The front of a driverless warehouse truck needs a plate for the maker's name, to be read from a few metres.

- It sits on a flat, painted ABS cover, 4 mm thick. The cover must not be pierced there.
- From the plate's centre, the cover ends 71 mm below. Above on each side lies a raised trim panel. Its edge slopes down from 82 mm up at 94 mm out to 9 mm up at 196 mm out.
- People brush past it and wipe it down, so it must have no sharp edges or corners that catch.
- It carries no load. Indoors, 5 to 40 °C.
- 300 a year, and the name may change with the customer.

The trim panels leave a field that narrows outward and upward, so the plate is long and low: 266 mm long, 58 mm high in the middle and 40 mm at the ends. The bowed upper and lower edges give the lettering a wider margin in the middle, where there is most room.

Since the cover can't be pierced, the plate has no holes and is bonded on by its whole back. Over 35 degrees, ABS grows about 0.5 mm more than aluminium on this length, so the adhesive should be elastic.

I use 1.52 mm aluminium. It doesn't rust where wiping wears it, stays flat and stands out little from the cover. The corners have an 8 mm radius, and the edge of the face is broken after cutting.

Laser cutting needs no tool, so another customer's plate is only another file.

A blank plate would miss its purpose, so the name is engraved 0.2 mm deep in capitals 30 mm high and filled with black paint. At 1 mm of height for each 200 mm of distance, they read from 6 m, and they leave 5 mm above and below even at the 40 mm ends. At about 29 mm a letter, eight capitals take 232 of the 266 mm; a longer name needs a narrower typeface.

The brief doesn't give the name, so MAKER stands in for it in the program. The customer's name takes its place before a plate is cut, on a computer that has Arial: without it, another font steps in and changes the letters' height and width.

The model, in build123d:

```python
"""Name plate, drawn lying on its back: y runs up the cover and z out of it."""

from functools import cache
from build123d import *

GA16 = 1.52
BADGE_L = 266
BADGE_END = 40
BADGE_MID = 58
NAME = "MAKER"  # stands in for the customer's name
LETTER_H = 30
LETTER_DEEP = 0.2  # filled with black paint
CAPITALS = 0.716  # their height in Arial, as a share of the font size
UP = (0, 0, 1)
SIDES = (-1, 1)


@cache
def make_name_plate():
    with BuildPart() as part:
        x, end = BADGE_L / 2, BADGE_END / 2
        with BuildSketch() as face:
            with BuildLine():
                for side in SIDES:
                    ThreePointArc((-x, side * end), (0, side * BADGE_MID / 2), (x, side * end))
                    Line((side * x, -end), (side * x, end))
            make_face()
            fillet(face.vertices(), 8)
        extrude(amount=GA16, dir=UP)
        with BuildSketch(Plane.XY.offset(GA16)):
            Text(NAME, LETTER_H / CAPITALS, font="Arial", align=(Align.CENTER, Align.CENTER))
        extrude(amount=-LETTER_DEEP, mode=Mode.SUBTRACT)
    return part.part


result = make_name_plate()
```
